- It houses a motor and reducer in a robot's wrist and carries the neighbouring link at right angles. Datum: front face, z backward along the joint's axis.
- Reducer bearing: 70 mm across, from z = 4 to 16, with six M3 screws on 57 mm. In front of it sits a seal, 79 mm outside.
- Reducer's fixed ring: 48 mm pilot, seated at z = 31. Six M3 screws on 54 mm, turned 30°, come from behind and clamp the motor too.
- The motor is 60 mm across. Wires pass beside it to a 68 mm board at z = 89.
- Neighbouring link: along +x, axis at z = 47, face at x = 47. Its socket is 68 mm, 7.5 mm deep, with eight radial M3 screws 3.5 mm from the face and two 3 mm dowels on 62 mm, along z.
- A cover meets the rear on a plane through z = 74 that rises 23° toward +x.
- Peak torque: 34 N m.
- 150 a year.

Two hollow barrels cross here, 85 and 82 mm in diameter. A core forms both hollows at once, so the part is sand cast in A356 and then milled at its seats. Walls are 4 mm, but 3 mm round the seal, and a 4 mm blend joins the barrels.

A web 15 mm thick stands between the bearing and the fixed ring. Both are screwed to it, from opposite sides and on circles turned 30° to each other, so their threads don't meet.

The rear rim follows the slanted plane. Toward the port it stays above the side barrel, whose top is at z = 88. On the other side it drops to about z = 56, which opens the motor to hand and tools.

The spigot is 67.95 mm across, with a 6 mm wall for the radial threads. At peak torque each M3 screw carries 34 / 0.034 / 8 = 125 N. Toward the port, where the rim is high enough to reach the board, the 77 mm hollow leaves 4.5 mm beside it for the wires; elsewhere the cover surrounds it.

The model, in build123d:

```python
"""Wrist housing."""

import math
from functools import cache
from types import SimpleNamespace as Sizes
from build123d import *

BOARD = 1.6
WALL = 4
SLANT = 23
JOINT_GAP = 0.5
BLEND = 4
LARGE = Sizes(
    name="Large", ratio=120, speed=150, rated=118, peak=200,
    ring=11, ring_screw=4, ring_count=16, ring_dowel=(5, 10), spigot_wall=8, socket_floor=-2,
    bearing=(28, 95, 15), race=66, count=8, screw=4, outer_circle=83, outer_length=20, out_screw=8, out_circle=42, out_length=18,
    web_end=38, pilot=67, spline=85, spline_circle=75, spline_end=47, cup=62, boss=40, boss_thick=6, tie_length=60, tie_angle=22.5, dowels=(11.25, 191.25),
    ball=(30, 42, 7), shaft_seal=36, stator=68, stator_bore=44, stator_length=22, rotor_bore=32, collar=35,
    nose_seal=(24, 32, 4), gear_seat=26, land=28, flat=0.8, ring_seat=26, shaft_bore=22, tube=21, tube_bore=17, tail_ball=(20, 27, 4), bus_angle=180, lead_angle=90, brake_angle=270, wire=2.6, lead=2.2,
    brake=56, brake_hub=36, brake_circle=47, brake_screw=3, posts=(45, 135, 225, 315), encoder=42, board=86, socket_r=31, arch=7.5)
SMALL = Sizes(
    name="Small", ratio=100, speed=180, rated=22, peak=34,
    ring=8, ring_screw=3, ring_count=8, ring_dowel=(3, 8), spigot_wall=6, socket_floor=-1,
    bearing=(16, 70, 12), race=41.5, count=6, screw=3, outer_circle=57, outer_length=16, out_screw=5, out_circle=27, out_length=14,
    web_end=31, pilot=48, spline=60, spline_circle=54, spline_end=38, cup=43, boss=27, boss_thick=5, tie_length=50, tie_angle=30, dowels=(),
    ball=(17, 26, 5), shaft_seal=22, stator=48, stator_bore=29, stator_length=16, rotor_bore=19, collar=21,
    nose_seal=(14, 20, 3), gear_seat=15, land=16, flat=0.4, ring_seat=15, shaft_bore=11.8, tube=11, tube_bore=8, tail_ball=(10, 15, 3), bus_angle=225, lead_angle=120, brake_angle=272, wire=2.2, lead=2.6,
    brake=40, brake_hub=22, brake_circle=33, brake_screw=2.5, posts=(60, 180, 300), encoder=28, board=68, socket_r=23, arch=9.6)
SPLINE_DOWEL = 3
DOWEL_OUT = 4
BEARING_Z = 4
POST_LENGTH = 17
ENCODER_RING = 2.5
ENCODER_HUB = 0.4
READ_HEAD = 2
AIR_GAP = 0.5
CIRCLIPS = {10: Sizes(groove=9.6, thick=1, wide=1.8), 15: Sizes(groove=14.3, thick=1, wide=2.2), 20: Sizes(groove=19, thick=1.2, wide=2.6), 26: Sizes(groove=24.9, thick=1.2, wide=3.1)}  # DIN 471
for d in (LARGE, SMALL):
    d.web_z = BEARING_Z + d.bearing[2]
    d.gear_end = d.spline_end - 2
    d.gear_z = d.web_end - 2
    d.front_ball = d.spline_end + 4
    d.stator_z = d.front_ball + d.ball[2] + 1
    d.rear_ball = d.stator_z + d.stator_length + 1
    d.case_end = d.rear_ball + 1.5
    d.brake_z = d.rear_ball + d.ball[2] + 2
    d.board_z = d.brake_z + POST_LENGTH
    d.motor_ring = d.board_z - READ_HEAD - AIR_GAP - ENCODER_RING
    d.joint_ring = d.board_z + BOARD + READ_HEAD + AIR_GAP
    d.tail_z = d.joint_ring + ENCODER_RING + ENCODER_HUB
    d.tail_clip = d.tail_z + d.tail_ball[2]
    d.tube_end = d.tail_clip + CIRCLIPS[d.tail_ball[0]].thick + 1.8
ELBOW = Sizes(name="Elbow", drive=LARGE, d=103, port_z=60, port_d=100, shoulder=59, rim=31, cap_z=118, cap_high=11, cap_circle=86, spigot=84, seal=(89, 95))
WRIST = Sizes(name="Wrist", drive=SMALL, d=85, port_z=47, port_d=82, shoulder=47, rim=27, cap_z=99, cap_high=12, cap_circle=70, spigot=68, seal=(73, 79))
PITCH = {2.5: 0.45, 3: 0.5, 4: 0.7, 5: 0.8, 6: 1, 8: 1.25, 10: 1.5, 16: 2}
LEAD_IN = 0.3
SPIGOT_FIT = 0.05
ON = (Align.CENTER, Align.CENTER, Align.MIN)
X, Y, Z = Vector(1, 0, 0), Vector(0, 1, 0), Vector(0, 0, 1)


def polar(r, angle):
    return r * math.cos(math.radians(angle)), r * math.sin(math.radians(angle))


def frame(origin, z_dir, x_dir=None):
    return Location(Plane(origin=origin, x_dir=x_dir, z_dir=z_dir))


def bolt_circle(d, count, z, start=0, way=1):
    """Places on a circle of diameter d, looking up (way 1) or down (way -1)."""
    return [frame((*polar(d / 2, start + 360 * k / count), z), Z * way) for k in range(count)]


def radial(d, count, z):
    """Places round a cylinder of diameter d, looking outward."""
    return [frame((*polar(d / 2, a), z), (*polar(1, a), 0), Z) for a in (360 * (k + 0.5) / count for k in range(count))]


def outline(points, plane=Plane.XY):
    """A sketch through points; a third number chamfers that corner, or rounds it if negative."""
    with BuildSketch(plane) as sketch:
        with BuildLine():
            Polyline(*[p[:2] for p in points], close=True)
        make_face()
        for x, y, size in (p for p in points if len(p) > 2):
            corner = sketch.vertices().sort_by_distance((x, y, 0))[0]
            chamfer(corner, size) if size > 0 else fillet(corner, -size)
    return sketch.sketch


def lathe_section(points):
    """The half section of a round piece, from (diameter, z) corners."""
    return outline([(p[0] / 2, *p[1:]) for p in points], Plane.XZ)


def rod(d, z0, z1, mode=Mode.ADD):
    with Locations((0, 0, z0)):
        Cylinder(d / 2, z1 - z0, align=ON, mode=mode)


def block(x, y, z, mode=Mode.ADD):
    with Locations((min(x), min(y), min(z))):
        Box(abs(x[1] - x[0]), abs(y[1] - y[0]), abs(z[1] - z[0]), align=Align.MIN, mode=mode)


def drilled(d, depth, above=0):
    rod(d, -depth, above, Mode.SUBTRACT)


def pointed(d, depth):
    """A dowel's blind hole, which ends in the drill's point."""
    add(revolve(lathe_section([(0, -depth - 0.3 * d), (d, -depth), (d, 0), (0, 0)]), Axis.Z, mode=Mode.PRIVATE), mode=Mode.SUBTRACT)


def tapped(d, depth):
    """A blind thread, drilled three pitches deeper."""
    drilled(d, depth)
    drilled(round(d - PITCH[d], 2), depth + 3 * PITCH[d])


def led_in(d, depth, lead=LEAD_IN):
    """A bore with a chamfered mouth."""
    add(revolve(lathe_section([(0, -depth), (d, -depth), (d, -lead), (d + 2 * lead, 0), (0, 0)]), Axis.Z, mode=Mode.PRIVATE), mode=Mode.SUBTRACT)


def port_frame(h):
    return frame((h.shoulder, 0, h.port_z), X, Z)


def rim_plane(h, lift=0):
    return Plane(origin=(0, 0, h.port_z + h.rim + lift), x_dir=Y, z_dir=(*polar(1, 90 + SLANT)[:1], 0, polar(1, 90 + SLANT)[1]))


def spigot_length(d):
    return d.ring + JOINT_GAP + d.socket_floor - 0.2


def spigot_bore(h):
    return h.spigot - 2 * h.drive.spigot_wall


def spigot_section(h):
    """Corners of a spigot that stands on z = 0, from its root to its bore."""
    tip = spigot_length(h.drive)
    return [(h.spigot - SPIGOT_FIT, 0), (h.spigot - SPIGOT_FIT, tip, 0.5), (spigot_bore(h), tip)]


def ring_dowels(h, z, way=1):
    """Two dowels, pressed into a spigot's end, slip into the output flange and clock it; the ring of sunk screws carries the torque."""
    return bolt_circle(h.spigot - h.drive.spigot_wall, 2, z, way=way)


def spigot_holes(h, at, dowels=True):
    """The ring of threads in the spigot that stands on that place, and its dowels' holes."""
    d = h.drive
    with Locations(*[at * p for p in ring_screws(d, h.spigot)]):
        drilled(d.ring_screw, d.spigot_wall + 1)
    if dowels:
        with Locations(*[at * p for p in ring_dowels(h, spigot_length(d))]):
            pointed(d.ring_dowel[0], d.ring_dowel[1] - DOWEL_OUT + 1)


@cache
def tee(d, port_d, port_z, front, rear, reach):
    """Two crossing barrels with a blend between them."""
    with BuildPart() as barrels:
        rod(d, front - 20, rear + 20)
        with Locations(frame((0, 0, port_z), X, Y)):
            rod(port_d, 0, reach + 20)
        fillet([e for e in barrels.edges() if e.geom_type not in (GeomType.LINE, GeomType.CIRCLE)], BLEND)
        block((-d, reach), (-d, d), (front, rear), Mode.INTERSECT)
    return barrels.part


def housing_room(h, stock=0):
    """What the core leaves hollow behind the web."""
    d = h.drive
    with BuildPart() as room:
        rod(h.d - 2 * WALL, d.web_end + stock, h.cap_z + 40)
        with Locations(frame((0, 0, h.port_z), X, Y)):
            rod(h.port_d - 2 * WALL, 0, h.shoulder - WALL - 1)
        split(bisect_by=Plane.XY.offset(d.web_end + stock), keep=Keep.TOP)
        with Locations(port_frame(h)):
            rod(spigot_bore(h), -WALL - 3, d.ring + 30)
    return room.part


def dowel_places(d, z):
    """In the large joints two dowels take the circular spline's torque off its screws."""
    return [Pos(*polar(d.spline_circle / 2, a), z) for a in d.dowels]


def ring_screws(d, outside, face=0, way=1):
    """They stand beyond the face on which the two modules meet."""
    return radial(outside, d.ring_count, face + way * (d.ring / 2 - 0.5))


h = WRIST

d = h.drive
with BuildPart() as housing:
    add(tee(h.d, h.port_d, h.port_z, 0, h.cap_z, h.shoulder))
    split(bisect_by=rim_plane(h), keep=Keep.BOTTOM)
    with Locations(port_frame(h)):
        add(revolve(lathe_section([(spigot_bore(h), 0), *spigot_section(h)]), Axis.Z, mode=Mode.PRIVATE))
    add(housing_room(h), mode=Mode.SUBTRACT)
    with Locations(Rot(180, 0, 0)):
        led_in(h.seal[1], BEARING_Z, 0.5)
        with Locations((0, 0, -BEARING_Z)):
            led_in(d.bearing[1], d.bearing[2], 0.5) if h.seal[1] > d.bearing[1] else drilled(d.bearing[1], d.bearing[2])
    rod(d.pilot, d.web_z, d.web_end, Mode.SUBTRACT)
    with Locations(*bolt_circle(d.outer_circle, d.count, d.web_z, way=-1)):
        tapped(d.screw, 2.75 * d.screw)
    with Locations(*bolt_circle(d.spline_circle, d.count, d.web_end, d.tie_angle)):
        drilled(d.screw, d.web_end - d.web_z)
    for at in dowel_places(d, d.web_end):
        with Locations(at):
            drilled(SPLINE_DOWEL, d.web_end - d.web_z)
    spigot_holes(h, port_frame(h), dowels=h is not ELBOW)

result = housing.part
```
